- Control panel on top of a flame cutting tractor; 1,000 a year. Used outdoors, with gloves.
- Datum: centre line above the drive axle; x forward, y left, in mm.
- Body: flat top, open at x -246 to -176, y -72 to 76, and at x -151 to -103, y 11 to 29. M4 threads at x -275, -128 and -66, y ±74. Room: x -287 to -55, y ±85.
- Clutch shaft, 8 mm, at (-112.3, 20). M4 threads for its lever stops at (-77.2, 12) and (-134.4, 48.4).
- Mains inlet, 24 mm neck, at (-230, -43).
- 12 mm necks: reversing switch (-230, 63), power switch (-191, -28), fuse (-200, 39). Lamp, 10 mm, at (-203, 0).
- Speed potentiometer: 8 mm neck at (-227, 20), locating tab 11.5 mm to its left, 300 degree turn, 27 mm knob. It needs a lasting scale.
- M4 earth screw at (-187, 24).

Everything here mounts on one flat face, so the panel is a flat sheet without bends. I cut it by laser from 2 mm aluminium 5052-H32: the many holes then need no tool, and a control can move later at no cost.

The outline is 228 × 164 mm with 5 mm corners, which covers both openings and takes in all six body screws. Holes for the controls are 0.2 to 0.3 mm over their necks. Those for M4 screws are 4.5 mm, to allow for the casting's threads, and the clutch shaft turns freely in 9 mm. A 3 mm hole takes the potentiometer's tab, so the body cannot turn with its knob.

The scale has eleven strokes over 300 degrees, engraved 0.3 mm deep so that wear does not wipe them off. They run from 15 to 19 mm radius, just outside the knob's 13.5 mm.

The sheet is anodised against weather. The coating insulates, so a serrated washer bites through it at the earth point.

The model, in CadQuery:

```python
"""Panel."""

import math
import cadquery as cq


def polar(radius, degrees):
    return radius * math.cos(math.radians(degrees)), radius * math.sin(math.radians(degrees))


PANEL = (-284, -56, -82, 82)
PANEL_T = 2
PANEL_SCREWS = [(x, y) for x in (-275, -128, -66) for y in (-74, 74)]
SOCKET_AT, SPEED_AT, REVERSE_AT, POWER_AT = (-230, -43), (-227, 20), (-230, 63), (-191, -28)
LAMP_AT = (-203, 0)  # ahead of the plug
FUSE_AT = (-200, 39)  # ahead of the speed knob
PANEL_EARTH_AT = (-187, 24)
SPUR_M, AXLE_TEETH, IDLER_TEETH, OUTPUT_TEETH = 1.25, 33, 65, 22
IDLER_RISE = 19  # degrees above the axle
IDLER_X = polar(SPUR_M * (AXLE_TEETH + IDLER_TEETH) / 2, 180 - IDLER_RISE)[0]
OUTPUT_X = IDLER_X - SPUR_M * (IDLER_TEETH + OUTPUT_TEETH) / 2
CLUTCH_Y = 20
CLUTCH_SWING = 115
LEVER_W = 9
CLUTCH_AT = (OUTPUT_X, CLUTCH_Y)
LEVER_STOP_R = 36
LEVER_STOP_ASIDE = math.degrees(math.asin((LEVER_W / 2 + 3.5) / LEVER_STOP_R))
LEVER_STOPS = [(OUTPUT_X + polar(LEVER_STOP_R, a)[0], CLUTCH_Y + polar(LEVER_STOP_R, a)[1]) for a in (-LEVER_STOP_ASIDE, CLUTCH_SWING + LEVER_STOP_ASIDE)]


def plan(x0, x1, y0, y1, radius, height):
    return (
        cq.Workplane("XY")
        .center((x0 + x1) / 2, (y0 + y1) / 2)
        .rect(x1 - x0, y1 - y0)
        .extrude(height)
        .edges("|Z")
        .fillet(radius)
    )


def pierced(plate, holes):
    """A flat plate with round holes (x, y, d)."""
    for x, y, d in holes:
        plate = plate.faces(">Z").workplane(origin=(x, y, 0)).hole(d)
    return plate


controls = [(*SOCKET_AT, 24.2), (*SPEED_AT, 8.3), (SPEED_AT[0], SPEED_AT[1] + 11.5, 3), (*REVERSE_AT, 12.2), (*POWER_AT, 12.2), (*LAMP_AT, 10.2), (*FUSE_AT, 12.2), (*CLUTCH_AT, 9)]
panel = pierced(plan(*PANEL, 5, PANEL_T), controls + [(x, y, 4.5) for x, y in [*PANEL_SCREWS, *LEVER_STOPS, PANEL_EARTH_AT]])

result = (
    panel.faces(">Z")
    .workplane(origin=(*SPEED_AT, 0))
    .polarArray(17, -150, 300, 11)
    .rect(4, 0.3)
    .cutBlind(-0.3)
)
```
